- Link between shoulder and elbow of a six-axis robot arm. Datum: shoulder axis at mid-width; y across, z up, forward −x. Elbow axis at z 450.
- Shoulder: straddles a barrel 192 mm across, 122 long; swings 133° forward, 62° back. Hub spigot 138 mm at y −92, twelve M5 on 163. Sleeve spigot 144 mm at y +74, eight M5 on 156. Cap spigots 180 mm at y ±106.
- Elbow: a hub 134 mm across, 128 wide, turns inside. Reducer body 90 mm at y −76, twelve M4 on 102; sleeve spigot 62 mm at y +76, six M4 on 72. Covers seal at y ±95.
- Elbow motor, 79 mm over corners, 118 long, lies across at z 278, entering from −y. Eight cables climb on +y.
- Stop pins: 16 mm at x −80.5, z 0, −y side, 15 kN; 12 mm at z 397.5, +y side, 8 kN, pressed into a steel block 15 mm thick that two M6 screws at z 395, x ±18 hold on the cheek at y +76.
- Peak torque 612 N m at shoulder, 204 at elbow.
- Hosed down. 300 a year.

The link forks at both ends and must be hollow for a motor and cables. Milled from solid it would start as a 68 kg block, so it's a sand casting in A356, heat-treated to T6, with 6 mm walls around a core.

The lower legs stand 127 mm apart, 2.5 mm clear of the barrel on each side. They are 210 mm wide over the outside and narrow to a 160 mm waist. The upper cheeks are 132 mm apart, which leaves the elbow hub 2 mm a side.

Between the cheeks the crotch is rounded over the motor. Its inside radius of 43 mm clears the motor's 39.5 mm corners. A window in the −y cheek admits the motor, and one in the +y cheek lets the cables out.

The spigot and reducer seats are bored after casting, with 2 mm of stock. The 16 mm stop pin sits in 28.5 mm of solid leg, as it takes the larger blow. Each shoulder rim has two notches for levering off its cap.

The part in build123d (millimetres):

```python
"""Upper arm."""

import math
from functools import cache
from typing import NamedTuple
from build123d import *

UPPER = 450
DRAFT = 1
STOCK = 2
LEAD_IN = 0.5
EDGE_BREAK = 0.3  # the mill breaks the cut edges of the links that a hand meets, and small pieces are tumbled; neither is drawn
PIN_GRIP = 0.02
LARGE_DOWEL = (5, 12)
SMALL_DOWEL = (3, 10)
ZERO_MARK = (3, 2)  # two holes, one on each link, stand in line at an axis' zero and take the pins of the setting gauge
PITCH = {3: 0.5, 4: 0.7, 5: 0.8, 6: 1, 8: 1.25}
STOP_R = {"J1": 106, "J2": 80.5, "J3": 52.5}
STOP_PINS = {"J1": (14, 55), "J2": (16, 60), "J3": (12, 50)}
STOP_BLOCK_SPOT = (55, 18)
BARREL_R = 96
BARREL_HALF = 61
J2_OUT = 92
J2_BEARING = (140, 175, 18)
J2_FAR_SEAL = (140, 180, 12)
ARM_DEPTH, ARM_WALL, ARM_EDGE = 60, 6, 11
LEG_ROOT, LEG_BLEND = ((78, 55), (ARM_DEPTH, 74)), 20  # each leg flares into its rim
LEG_FLOOR, LEG_FLOOR_R = 85, 98  # the room in each leg runs down round its rim, so that no heavy corner is left
LEG_HALF, WAIST_HALF, LEG_KNEE, WAIST_LOW = 105, 80, 138, 188
FORK_HALF, FORK_TOP, FORK_CORNER, FORK_EDGE = 63.5, 131, 20, 5
FORK_RELIEF = 20  # the crotch rises by this toward the rear, clear of the turret at the J2 stop
RIM_Y = 106
RIM_BORE = 180
RIM_FLOOR = 74
RIM_MOUTH, RIM_LEDGE, SLEEVE_ROOM = (182, 7.5), 90, 171  # a relief that the O-ring passes, and the end of the cap's seat
PRY_NOTCH, PRY_AT = (10, 2), (-30, -120)  # two notches under each rim take the levers that lift its cap
HUB_PILOT = 138
HUB_PCD = 163
CHEEK_IN, CHEEK_Y, CHEEK_FLOOR = 66, 95, 76
CHEEK = (69, ARM_DEPTH, 222, 55, 80)  # a keyhole: head radius, half width, length, end radius, blend
CHEEK_POCKET = (56, 48, 210, 40, 60)
CROTCH_Z, RIDGE_R, RIDGE_BLEND, CHEEK_EDGE = 283, 49, 6, 4
HUB_HALF = 64
J3_BEARING = (60, 78, 10)
J3_FAR_SEAL = (60, 80, 7)
ARM_CLIP = 14
CLIP_ARM = 7


def polar(r, angle):
    return r * math.cos(math.radians(angle)), r * math.sin(math.radians(angle))


def ring(pcd, count, start=0):
    return [polar(pcd / 2, start + 360 * k / count) for k in range(count)]


def both(*spots):
    return [(x, side * y) for x, y in spots for side in ((1, -1) if y else (1,))]


def top(z):
    return Plane((0, 0, z), (1, 0, 0), (0, 0, 1))


def under(z):
    return Plane((0, 0, z), (1, 0, 0), (0, 0, -1))


def side(y, x=0, z=0, along=(1, 0, 0), out=None):
    """A face across a pitch axis; it looks away from the middle of the arm unless out says otherwise."""
    return Plane((x, y, z), along, (0, out or math.copysign(1, y), 0))


class Holes(NamedTuple):
    """Like holes in one face. kind: drill, tap or ream; blind ones end in the drill's point; sink: a counterbore's diameter and depth; fine: a fine pitch; mouth: a countersink's diameter."""
    at: Plane
    spots: list
    d: float
    depth: float
    kind: str = "drill"
    blind: bool = False
    sink: tuple = None
    fine: float = 0
    mouth: float = 0

    @property
    def pitch(self):
        return self.fine or PITCH.get(self.d, 0)

    @property
    def drill(self):
        return {"drill": self.d, "tap": round(self.d - self.pitch + 0.01, 1), "ream": round(self.d - (0.2 if self.d < 13 else 0.5), 1)}[self.kind]

    @property
    def drilled(self):
        return self.depth + self.blind * {"drill": 0, "tap": 3 * self.pitch, "ream": 1}[self.kind]


class Seat(NamedTuple):
    """A stepped bore: (diameter, depth, is it a fit) from the mouth inward. Fits have a lead-in."""
    at: Plane
    steps: list


def taps(at, spots, d, depth, blind=False):
    return Holes(at, spots, d, depth, "tap", blind)


def zero_mark(point, outward, broken=False):
    return Holes(Plane(point, z_dir=outward).offset(LEAD_IN), [(0, 0)], ZERO_MARK[0], ZERO_MARK[1] + LEAD_IN, blind=True, mouth=broken * (ZERO_MARK[0] + 2 * (LEAD_IN + EDGE_BREAK)))


def turned(points, at=Plane.XY):
    """The body of revolution of (radius, height) corners about the plane's normal; a third number rounds or, if negative, chamfers that corner."""
    with BuildPart() as body:
        with BuildSketch(Plane.XZ):
            add(outline(points))
        revolve(axis=Axis.Z)
    return at.location * body.part


def outline(points):
    with BuildSketch() as shape:
        make_face(Wire.make_polygon([p[:2] for p in points]).edges())
        for x, y, size in (p for p in points if len(p) > 2):
            corner = shape.vertices().sort_by_distance((x, y, 0))[0]
            fillet(corner, size) if size > 0 else chamfer(corner, -size)
    return shape.sketch


def keyhole(r, half, length, end_r, blend):
    """A round head on the origin that blends into a strip along +x."""
    with BuildSketch() as shape:
        add(outline([(0, -half), (length, -half, end_r), (length, half, end_r), (0, half)]))
        Circle(r)
        fillet([v for v in shape.vertices() if abs(abs(v.Y) - half) < 0.01 and 0 < v.X < r], blend)
    return shape.sketch


def inset(sizes, by):
    r, half, length, end_r, blend = sizes
    return r - by, half - by, length - by, max(end_r - by, 3), blend + by


def oblong(length, width, corner, x=0):
    with BuildSketch() as shape:
        with Locations((x, 0)):
            RectangleRounded(length, width, corner)
    return shape.sketch


def disc(r, x=0):
    with BuildSketch() as shape:
        with Locations((x, 0)):
            Circle(r)
    return shape.sketch


def prism(shape, at, amount, taper=0, two_ways=False):
    with BuildPart() as body:
        with BuildSketch(at):
            add(shape)
        extrude(amount=amount, taper=taper, both=two_ways)
    return body.part


def rod(at, d, low, high):
    return Solid.make_cylinder(d / 2, high - low, at.offset(low))


def cut(*bodies):
    add(list(bodies), mode=Mode.SUBTRACT)


def face_off(at, size=800):
    """Machines away all that stands above the plane."""
    cut(rod(at, size, 0, 40))


def bore(*seats):
    for seat in seats:
        points, above = [(0, 2 * STOCK)], 0
        for d, depth, fit in seat.steps:
            rise = 0 if above else 2 * STOCK
            points += [(d / 2 + LEAD_IN, rise)] * bool(fit and rise)
            points += [(d / 2 + LEAD_IN, -above), (d / 2, -above - LEAD_IN)] if fit else [(d / 2, rise - above)]
            points, above = points + [(d / 2, -depth)], depth
        cut(turned(points + [(0, -above)], seat.at))


def cored(seat):
    """What the core leaves of a seat: stock on every wall and shoulder."""
    points, above = [(0, 2 * STOCK)], -2 * STOCK
    for k, (d, depth, _) in enumerate(seat.steps):
        floor = depth - STOCK if k < len(seat.steps) - 1 else depth + 1
        points, above = points + [(d / 2 - STOCK, -above), (d / 2 - STOCK, -floor)], floor
    return turned(points + [(0, -above)], seat.at)


def drill(*groups):
    for g in groups:
        mouth = [(g.mouth / 2, 0), (g.d / 2, (g.d - g.mouth) / 2)] if g.mouth else [(g.d / 2, 0)]
        points = [(0, 0)] + ([(g.sink[0] / 2, 0), (g.sink[0] / 2, -g.sink[1]), (g.d / 2, -g.sink[1])] if g.sink else mouth) + [(g.d / 2, -g.depth)]
        if g.blind and g.kind != "drill":
            points += [(g.drill / 2, -g.depth), (g.drill / 2, -g.drilled)]
        tool = turned(points + [(0, -g.drilled - 0.3 * g.drill * g.blind)])
        cut(*[g.at.location * Pos(x, y) * tool for x, y in g.spots])


class Reducer(NamedTuple):
    """A closed reducer on its own output bearing; the output face lies on z = 0 and looks up. dowel: it is ordered with a locating hole for that pin."""
    name: str
    ratio: int
    od: float
    flange: float
    pcd: float
    count: int
    screw: int
    body: float
    front: float
    back: float
    out_d: float
    out_spots: list
    out_screw: int
    out_depth: float
    bore: float
    shaft: float
    in_d: float
    in_l: float
    grams: float
    in_pcd: float = 0
    in_screw: int = 0
    dowel: tuple = None
    dowel_angle: float = 0
    set_screw: float = 5

    @property
    def seat(self):
        return self.front + self.flange

    @property
    def length(self):
        return self.seat + self.back + self.in_l

    @property
    def spots(self):
        return ring(self.pcd, self.count, 180 / self.count)

    @property
    def out_taps(self):
        return taps(top(0), self.out_spots, self.out_screw, self.out_depth)

    def dowel_hole(self, at, through=None, hand=1, grip=PIN_GRIP):
        """The reamed hole for the output's dowel, in a face that lies on the output."""
        spot = polar(math.hypot(*self.out_spots[0]), hand * self.dowel_angle)
        return Holes(at, [spot], self.dowel[0] - grip, through or self.dowel[1] / 2, "ream", not through)

    @property
    def in_taps(self):
        return taps(under(-self.length), ring(self.in_pcd, 6), self.in_screw, 5.4)


J3_GEAR = Reducer("strain wave reducer size 25, hat type, high-torque series, 100 to 1, 87 N m", 100, 110, 12, 102, 12, 4, 90, 29, 3.5, 76, ring(50, 12, 15), 5, 8, 29, 35, 42, 6, 1800, 35.5, 3, SMALL_DOWEL)


class Stage(NamedTuple):
    """A toothed belt from the input pulley, on the origin, to the motor pulley on +x."""
    pitch: int
    teeth: int
    wheel: int
    pinion: int

    @property
    def form(self):
        """Belt width, back and land off the pitch line, height and radius of its teeth, pulley face, flange, hub length."""
        return {5: (15, 1.17, 0.57, 2.06, 1.49, 17, 1.5, 8), 3: (9, 0.8, 0.38, 1.17, 0.87, 10.3, 1.2, 7.5)}[self.pitch]

    @property
    def groove(self):
        """Depth, radius and tip radius of an HTD pulley's groove."""
        return {5: (2.1, 1.6, 0.5), 3: (1.25, 1, 0.3)}[self.pitch]

    def radius(self, teeth):
        return teeth * self.pitch / (2 * math.pi)

    @property
    def centres(self):
        r1, r2, c = self.radius(self.wheel), self.radius(self.pinion), self.teeth * self.pitch / 2
        for _ in range(30):
            a = math.asin((r1 - r2) / c)
            c = (self.teeth * self.pitch - r1 * (math.pi + 2 * a) - r2 * (math.pi - 2 * a)) / (2 * math.cos(a))
        return c

    @property
    def lean(self):
        return math.asin((self.radius(self.wheel) - self.radius(self.pinion)) / self.centres)

    @property
    def phases(self):
        """The turn of each pulley that lays a groove under a belt tooth."""
        start = math.pi / 2 - self.lean
        turns = start - self.pitch / 2 / self.radius(self.wheel), start - (self.pitch / 2 - self.centres * math.cos(self.lean)) / self.radius(self.pinion)
        return math.degrees(turns[0]) % (360 / self.wheel), math.degrees(turns[1]) % (360 / self.pinion)


J3_BELT = Stage(5, 102, 36, 30)
J2_DEEP = J2_FAR_SEAL[2] + J2_BEARING[2]
J3_DEEP = J3_FAR_SEAL[2] + J3_BEARING[2]
HUB_SEAT = Seat(side(-RIM_Y), [(*RIM_MOUTH, False), (RIM_BORE, RIM_Y - J2_OUT, True), (HUB_PILOT, RIM_Y - FORK_HALF, True)])
HUB_TAPS = taps(side(-J2_OUT), ring(HUB_PCD, 12, 15), 5, 10, True)
HUB_DOWEL = Holes(HUB_TAPS.at, [(HUB_PCD / 2, 0)], LARGE_DOWEL[0], LARGE_DOWEL[1] / 2 + 1, "ream", True)
J2_SLEEVE = (J2_BEARING[0], 144, 168, 6, 132, RIM_FLOOR - BARREL_HALF + J2_DEEP, 156, 8, 5)  # journal, pilot, flange and its thickness, bore, reach, screw circle, screws, thread
J3_SLEEVE = (J3_BEARING[0], 62, 82, 5, 52, CHEEK_FLOOR - HUB_HALF + J3_DEEP, 72, 6, 4)
J2_SLEEVE_SEAT = Seat(side(RIM_Y), [(*RIM_MOUTH, False), (RIM_BORE, RIM_Y - RIM_LEDGE, True), (SLEEVE_ROOM, RIM_Y - RIM_FLOOR, False), (J2_SLEEVE[1], RIM_Y - FORK_HALF, True)])
J2_SLEEVE_TAPS = taps(side(RIM_FLOOR), ring(*J2_SLEEVE[6:8], 180 / J2_SLEEVE[7]), J2_SLEEVE[8], RIM_FLOOR - FORK_HALF)
J2_PIN_HOLE = Holes(HUB_TAPS.at, [(-STOP_R["J2"], 0)], STOP_PINS["J2"][0] - PIN_GRIP, J2_OUT - FORK_HALF, "ream")
PRY_NOTCHES = [side(y * RIM_Y, along=(x, 0, z)) for y in (-1, 1) for x, z in (polar(1, a) for a in PRY_AT)]
CAP_GRIP = RIM_Y - 4  # the set screws lie outside the O-ring
CAP_TAPS = [taps(Plane((x * BARREL_R, 0, z * BARREL_R), (0, 1, 0), (x, 0, z)), [(CAP_GRIP, 0), (-CAP_GRIP, 0)], 4, BARREL_R - RIM_MOUTH[0] / 2 + 0.5) for x, z in (polar(1, 15), polar(1, -90))]


def cheek(y):
    return side(y, 0, UPPER, (0, 0, -1))


ELBOW_COVER_SPOTS = both((-63, 0), (111, 54), (216, 0))
J3_PLATE_SPOTS = both((J3_BELT.centres - 38, 38), (J3_BELT.centres - 6, 40))
J3_SEAT = Seat(cheek(-CHEEK_FLOOR), [(J3_GEAR.body, CHEEK_FLOOR - CHEEK_IN, True)])
J3_TAPS = taps(cheek(-CHEEK_FLOOR), J3_GEAR.spots, J3_GEAR.screw, CHEEK_FLOOR - CHEEK_IN)
J3_PLATE_TAPS = taps(cheek(-CHEEK_FLOOR), J3_PLATE_SPOTS, 5, CHEEK_FLOOR - CHEEK_IN)
J3_SLEEVE_SEAT = Seat(cheek(CHEEK_FLOOR), [(J3_SLEEVE[1], CHEEK_FLOOR - CHEEK_IN, True)])
J3_SLEEVE_TAPS = taps(cheek(CHEEK_FLOOR), ring(*J3_SLEEVE[6:8], 180 / J3_SLEEVE[7]), J3_SLEEVE[8], CHEEK_FLOOR - CHEEK_IN)
J3_PIN_HOLE = Holes(cheek(CHEEK_FLOOR), [(STOP_R["J3"], 0)], STOP_PINS["J3"][0] + PIN_GRIP, CHEEK_FLOOR - CHEEK_IN, "ream")
STOP_BLOCK_TAPS = taps(cheek(CHEEK_FLOOR), both(STOP_BLOCK_SPOT), 6, CHEEK_FLOOR - CHEEK_IN)
ARM_CLIP_TAP = taps(cheek(CHEEK_FLOOR), [(114, -ARM_CLIP / 2 - CLIP_ARM)], 4, 5, True)
ARM_PLUG_TAPS = taps(cheek(CHEEK_FLOOR), both((110, 26)), 4, 5, True)
ELBOW_COVER_TAPS = [taps(cheek(s * CHEEK_Y), ELBOW_COVER_SPOTS, 4, 9, True) for s in (-1, 1)]
J2_MARK = polar(1, -140)
ARM_MARKS = [zero_mark((BARREL_R * J2_MARK[0], FORK_HALF + 6, BARREL_R * J2_MARK[1]), (J2_MARK[0], 0, J2_MARK[1])), zero_mark((CHEEK[0], -CHEEK_IN - 8, UPPER), (1, 0, 0))]


def ridge(wall):
    """The crotch of the elbow fork, seen along J3: it is round over the J3 motor."""
    z, r = UPPER - J3_BELT.centres, RIDGE_R - wall
    angle = math.degrees(math.atan2(CROTCH_Z - z, ARM_DEPTH) + math.acos(RIDGE_R / math.hypot(ARM_DEPTH, CROTCH_Z - z)))
    peak, reach = z + r / math.sin(math.radians(angle)), 2 * ARM_DEPTH
    low = peak - reach / math.tan(math.radians(angle))
    return outline([(-reach, 0), (reach, 0), (reach, low), (0, peak, r), (-reach, low)])


def arm_body(wall, low):
    """The upper arm between its joints: wide legs, a waist, rounded edges."""
    shift, high = wall * 0.25, UPPER - 120
    flank = [(LEG_HALF - wall, low), (LEG_HALF - wall, LEG_KNEE - shift, 70 - wall), (WAIST_HALF - wall, WAIST_LOW - shift, 70 + wall), (WAIST_HALF - wall, high)]
    face = [(ARM_DEPTH - wall, low), (ARM_DEPTH - wall, high)] if wall else [LEG_ROOT[0], (*LEG_ROOT[1], LEG_BLEND), (ARM_DEPTH, high)]
    with BuildPart() as body:
        add(prism(outline(flank + [(-p[0], *p[1:]) for p in flank[::-1]]), Plane.YZ, LEG_ROOT[0][0] + 5, DRAFT, True))
        add(prism(outline(face + [(-p[0], *p[1:]) for p in face[::-1]]), Plane.XZ, LEG_HALF + 5, 0, True), mode=Mode.INTERSECT)
        fillet([e for e in body.edges() if abs(e.center().X) > ARM_DEPTH - wall - 0.01 and abs(e.center().Y) > 10 and abs((e @ 0).Z - (e @ 1).Z) > 1], ARM_EDGE - wall)
    return body.part


def arm_fork(wall):
    def section(wider, higher):
        half, high = FORK_HALF + wall + wider, FORK_TOP + wall + higher
        return outline([(-half, -120), (half, -120), (half, high, FORK_CORNER + wall), (-half, high, FORK_CORNER + wall)])

    reach = 2 * ARM_DEPTH
    lean = reach * math.tan(math.radians(DRAFT))
    with BuildPart() as fork:
        for x, wider, higher in ((-reach, lean, lean), (0, 0, 0), (reach, lean, 2 * FORK_RELIEF)):
            with BuildSketch(Plane.YZ.offset(x)):
                add(section(wider, higher))
        loft(ruled=True)
    return fork.part


@cache
def upper_arm_outside():
    with BuildPart() as gap:
        add(prism(outline([(-CHEEK_IN, 240), (CHEEK_IN, 240), (CHEEK_IN, 600), (-CHEEK_IN, 600)]), Plane.YZ, 90, -DRAFT, True))
        cut(prism(ridge(0), Plane.XZ, 100, 0, True))
        fillet([e for e in gap.edges() if abs(e.center().Y) > CHEEK_IN - 1 and abs(e.center().X) < 89 and 245 < e.center().Z < UPPER], RIDGE_BLEND)
    with BuildPart() as cheeks:
        add(prism(keyhole(*CHEEK), cheek(CHEEK_Y + 2 * STOCK), -2 * (CHEEK_Y + 2 * STOCK)))
        add(prism(outline([(-CHEEK_Y - 3, 200), (CHEEK_Y + 3, 200), (CHEEK_Y + 3, 600), (-CHEEK_Y - 3, 600)]), Plane.YZ, 90, DRAFT, True), mode=Mode.INTERSECT)
    with BuildPart() as body:
        add([arm_body(0, 40), cheeks.part])
        cut(gap.part)
        split(bisect_by=Plane.YZ)
        fillet([e for e in body.edges() if abs((e @ 0.5).Y) < CHEEK_IN + 2 and (e @ 0.5).Z > CROTCH_Z - 1 and (e @ 0.5).X > (1 if (e @ 0.5).Z > UPPER else ARM_DEPTH - 0.1)], CHEEK_EDGE)
        mirror(about=Plane.YZ)
        cut(arm_fork(0))
        fillet([e for e in body.edges() if abs(e.center().X) > ARM_DEPTH - 0.01 and abs(e.center().Y) < FORK_HALF + 2 and LEG_ROOT[0][1] + 1 < e.center().Z < FORK_TOP + FORK_RELIEF + 2], FORK_EDGE)
    with BuildPart() as arm:
        add(turned([(0, -RIM_Y - 3.5), (BARREL_R, -RIM_Y - 1.5), (BARREL_R, RIM_Y + 1.5), (0, RIM_Y + 3.5)], side(1).offset(-1).rotated((0, 180, 0))))
        cut(arm_fork(0))
        add(body.part)
    return arm.part


@cache
def upper_arm_core():
    with BuildPart() as room:
        add(arm_body(ARM_WALL, LEG_FLOOR))
        cut(arm_fork(ARM_WALL), rod(Plane.XZ, 2 * LEG_FLOOR_R, -RIM_Y, RIM_Y))
        add(prism(ridge(ARM_WALL), Plane.XZ, 110, 0, True), mode=Mode.INTERSECT)
        for y in (-1, 1):  # the cheeks' floors run on past the motor
            cut(prism(outline([(y * CHEEK_IN, 236), (y * 84, 209), (y * 84, 400), (y * CHEEK_IN, 400)]), Plane.YZ, 70, 0, True))
    with BuildSketch() as window:  # the J3 motor goes in through the near one, the cables come out of the far one
        add(oblong(72, 66, 8, J3_BELT.centres - 3.5))
        add(disc(RIDGE_R - ARM_WALL - 0.4, J3_BELT.centres), mode=Mode.INTERSECT)
    with BuildPart() as core:
        add(room.part)
        add(prism(oblong(60, 16.5, 8), Plane((0, RIM_FLOOR + STOCK + 8.25, 60)), 50))  # cable way out of the far shoulder cheek, inside the cap's O-ring
        add([cored(s) for s in (HUB_SEAT, J2_SLEEVE_SEAT, J3_SEAT, J3_SLEEVE_SEAT)])
        for y in (-1, 1):
            add(prism(keyhole(*inset(CHEEK_POCKET, STOCK)), cheek(y * (CHEEK_FLOOR + STOCK)), CHEEK_Y - CHEEK_FLOOR + STOCK))
            add(prism(window.sketch, cheek(y * 50), 32))
    return core.part


with BuildPart() as arm:
    add(upper_arm_outside())
    cut(upper_arm_core())
    for y in (-1, 1):
        face_off(side(y * RIM_Y))
        cut(prism(keyhole(*inset(CHEEK, -3)), cheek(y * CHEEK_Y), 10), prism(keyhole(*CHEEK_POCKET), cheek(y * CHEEK_FLOOR), 30))
    bore(HUB_SEAT, J2_SLEEVE_SEAT, J3_SEAT, J3_SLEEVE_SEAT)
    cut(*[prism(oblong(30, PRY_NOTCH[0], 1, BARREL_R), at, -PRY_NOTCH[1]) for at in PRY_NOTCHES])
    drill(HUB_TAPS, HUB_DOWEL, J2_SLEEVE_TAPS, J2_PIN_HOLE, J3_TAPS, J3_PLATE_TAPS, J3_SLEEVE_TAPS, J3_PIN_HOLE, STOP_BLOCK_TAPS, ARM_CLIP_TAP, ARM_PLUG_TAPS, *ELBOW_COVER_TAPS, *CAP_TAPS, *ARM_MARKS)

result = arm.part
```
